Levelling rods on a robot arm swing on cantilevered pivots, and this pin joins a rod's eye to the boss beside it. Taking the eye's inner face as zero, the boss lies from −55 to −5 mm with a 40 mm bore and six M6 threads on a 60 mm circle in its outer face, while the eye holds a 40 x 55 x 7 lip seal from 0 and then two 30 x 55 x 17 tapered roller bearings, whose outer faces lie 40 mm apart. The rod loads the middle of the bearing pair with about 4 kN in every cycle and up to 43 kN once in a crash; the bearings are clamped from the free end, and 180 pins are needed a year.

Bending decides the steel. The load acts 27 mm into the eye, so the 30 mm journal, which starts at 7 mm, sees 43,000 x 20 / 2,651 = 324 MPa in a crash. At the boss the 40 mm shank sees 43,000 x 32 / 6,283 = 219 MPa. Hardened and tempered 42CrMo4 stays elastic at both; in daily work the journal sees only 30 MPa.

The pin is turned from bar in one line of steps. An 80 mm flange, 8 mm thick, lies on the boss's outer face with six countersunk M6 screws. The 40 mm shank fills the boss, crosses the gap and runs under the seal. Its end is the shoulder for the first bearing.

The journal stops at 46.5 mm, half a millimetre short of the last bearing's face, so that an end washer clamps the bearings and not the pin. An M10 thread takes the washer's screw. The journal is ground.

CAD program (CadQuery, mm):

```python
"""Link pin."""

import math
import cadquery as cq

PLAY = 0.03
LEAD = 0.5  # lead-in chamfer

LINK_SEAL = (40, 55, 7)
LINK_BEARING = (30, 55, 17)
PIVOT_GAP = 5
PIVOT_FIXED = 50
PIN_FLANGE, PIN_FLANGE_HEIGHT = 80, 8
LINK_SPACER = 6

LINK_CONES = (LINK_SEAL[2], LINK_SEAL[2] + 2 * LINK_BEARING[2] + LINK_SPACER)
PULL_UP = 0.5

seat = -PIVOT_GAP - PIVOT_FIXED
top = LINK_CONES[1] - PULL_UP

# Stepped pin
flange = (
    cq.Workplane("XY", origin=(0, 0, seat - PIN_FLANGE_HEIGHT))
    .circle(PIN_FLANGE / 2)
    .extrude(PIN_FLANGE_HEIGHT)
    .edges("%CIRCLE")
    .chamfer(LEAD)
)
seal_seat = (
    cq.Workplane("XY", origin=(0, 0, seat))
    .circle((LINK_SEAL[0] - PLAY) / 2)
    .extrude(LINK_CONES[0] - seat)
    .faces(">Z")
    .edges()
    .chamfer(LEAD)
)
bearing_seat = (
    cq.Workplane("XY", origin=(0, 0, LINK_CONES[0]))
    .circle(LINK_BEARING[0] / 2)
    .extrude(top - LINK_CONES[0])
    .faces(">Z")
    .edges()
    .chamfer(LEAD)
)
pin = flange.union(seal_seat).union(bearing_seat)

# Flange screws: M6 clearance holes with a countersink for ISO 10642
pin = (
    pin.faces("<Z")
    .workplane(origin=(0, 0, 0))
    .polarArray(30, 30, 360, 6)
    .cskHole(6.6, 2.24 * 6, 90)
)

# End screw: M10 thread, 22 deep, with its pilot drill below
thread, thread_depth = 10, 22
drill, drill_depth = 8.5, thread_depth + 2.5 * 1.5
point = drill / 2 / math.tan(math.radians(59))
end_screw = (
    cq.Workplane("XZ", origin=(0, 0, top))
    .polyline([
        (0, 0.2),
        (thread / 2, 0.2),
        (thread / 2, -thread_depth),
        (drill / 2, -thread_depth),
        (drill / 2, -drill_depth),
        (0, -drill_depth - point),
    ])
    .close()
    .revolve(360, (0, 0, 0), (0, 1, 0))
)

result = pin.cut(end_screw)
```
